The lid over a robot's water tanks is held at its rear edge by a latch that fingers lift at the front. 300 a year; damp, with hand cleaners.

Origin on the latch's pivot, y to the rear, z up. It sits in a recess in the lid, with side walls at x = ±56 and the front wall at y = -59. A 4 mm pin comes 10 mm in from each side wall. The lid's top is at z = 9. It swings on hinges near its front edge, with their axis at y = -333.5, z = 2. Two rests at (±42, -30) end at z = 6. The recess's floor, from z = -15 to -13, has an opening x ±13 that starts at y = -15.4; the latch may turn 15°.

The strike is a fixed plate whose front edge is at y = -4.5, from z = -27 to -22. The lid's seal pushes up with 25 N, and someone may tug the shut lid with 100 N. It must shut by itself when the lid drops, even with a hand on the latch, and leave 20 mm for fingers.

Paddle, pivot and hook make one piece in sintered PA12. At 300 a year that needs no tool, and the hook's undercut costs nothing.

The paddle begins at y = -37, which leaves 22 mm for fingers. It lies ahead of the pivot, so its weight drops the latch shut onto the two rests.

The hook reaches 4.5 mm under the strike with 0.8 mm of play. It bears slightly ahead of the pivot, so the seal's push turns the latch shut. Lifted 15°, its tip moves 27.8 × sin 15° = 7.2 mm forward and comes free by 2.7 mm. Below the tip is a ramp 18 mm long and only 6 mm deep: so steep that, once the strike is on it, the falling lid pushes the hook aside even against a hand.

A hook that ends at the ramp's foot misses the ramp, and doesn't shut by itself. Its end reaches the strike's top with the lid still 4.3° open, and on the lid's arc it then stands 2.7 mm further back than when shut, so its flat end lands 1.2 mm onto the strike. There the strike's push lifts the paddle with a lever of only 7 mm, less than a pressing hand has. So the hook runs 4 mm further down, to z = -50.8, and its rear face slopes on from the ramp's foot to y = -9.5 there. That clears the strike's edge by 1.6 mm and leaves an end 1.5 mm thick. Square to this slope, the strike's push has a lever of 42 mm.

The stem is 24 × 5 mm. A 100 N tug, 6.3 mm off its middle, gives 100 × 6.3 / (24 × 5²/6) = 6 MPa in bending and 1 MPa in tension.

The model, in build123d:

```python
"""Latch. A paddle that is lifted at its front edge; its hook swings forward off the strike. The hook bears ahead of the pins, so the gasket's push holds it shut.
Its long, steep ramp lifts the paddle even against a hand that shuts the lid on it; the slope below leads the strike onto the ramp, since the lid's arc brings the hook down further back. The origin is on its pins."""

from build123d import *

X = Vector(1, 0, 0)
Z = Vector(0, 0, 1)
SIDES = (1, -1)  # left, right
FOOT = (Align.CENTER, Align.CENTER, Align.MIN)
TOP = 500
LATCH_X = 56
PADDLE_Y = 199
LATCH_AXIS = (236, 491)
HOOK_RAMP = 18
HOOK_END = (-9.5, 4)  # y of its rear corner; how far it runs on below the ramp
HOOK_Y = (-11, -6)
SEAT_Z = 464


def at(point, up=Z, across=None):
    """A place whose z axis points along up."""
    return Location(Plane(point, x_dir=across, z_dir=up))


def outline(points, radius=0):
    """A face through corners (u, v) or (u, v, radius)."""
    face = Face(Wire.make_polygon([p[:2] for p in points]))
    for p in points:
        if r := p[2] if len(p) > 2 else radius:
            face = face.fillet_2d(r, [face.vertices().sort_by_distance((*p[:2], 0))[0]])
    return face if face.normal_at().Z > 0 else -face


def prism(plane, shape, start, end):
    """The flat shape, drawn on plane, from one height above it to another."""
    return Solid.extrude((plane.offset(start) * shape).face(), plane.z_dir * (end - start))


def holes(d, points, along, depth):
    """Holes from these points, along a direction."""
    with Locations(*[at(p, along) for p in points]):
        Cylinder(d / 2, depth, align=FOOT, mode=Mode.SUBTRACT)


y, z = LATCH_AXIS
face, hook, (front, back) = TOP + 1 - z, SEAT_Z - 0.8 - z, HOOK_Y
with BuildPart() as p:
    add(prism(Plane.XY, outline([(-50, PADDLE_Y - y, 5), (50, PADDLE_Y - y, 5), (LATCH_X - 1, 9.5, 3), (1 - LATCH_X, 9.5, 3)]), face - 4, face))
    add(prism(Plane.YZ, outline([(-5, face - 4), (-5, -5, 4), (5, -5, 4), (5, face - 4)]), 0.5 - LATCH_X, LATCH_X - 0.5))
    add(prism(Plane.YZ, outline([(-5, 2), (front, -4), (front, hook - 1 - HOOK_RAMP - HOOK_END[1]), (HOOK_END[0], hook - 1 - HOOK_RAMP - HOOK_END[1]), (back, hook - 1 - HOOK_RAMP), (0, hook - 1), (0, hook), (back, hook), (back, -7), (0, -4), (0, 2)]), -12, 12))
    for side in SIDES:
        holes(4.3, [(side * LATCH_X, 0, 0)], X * -side, 12)

result = p.part
```
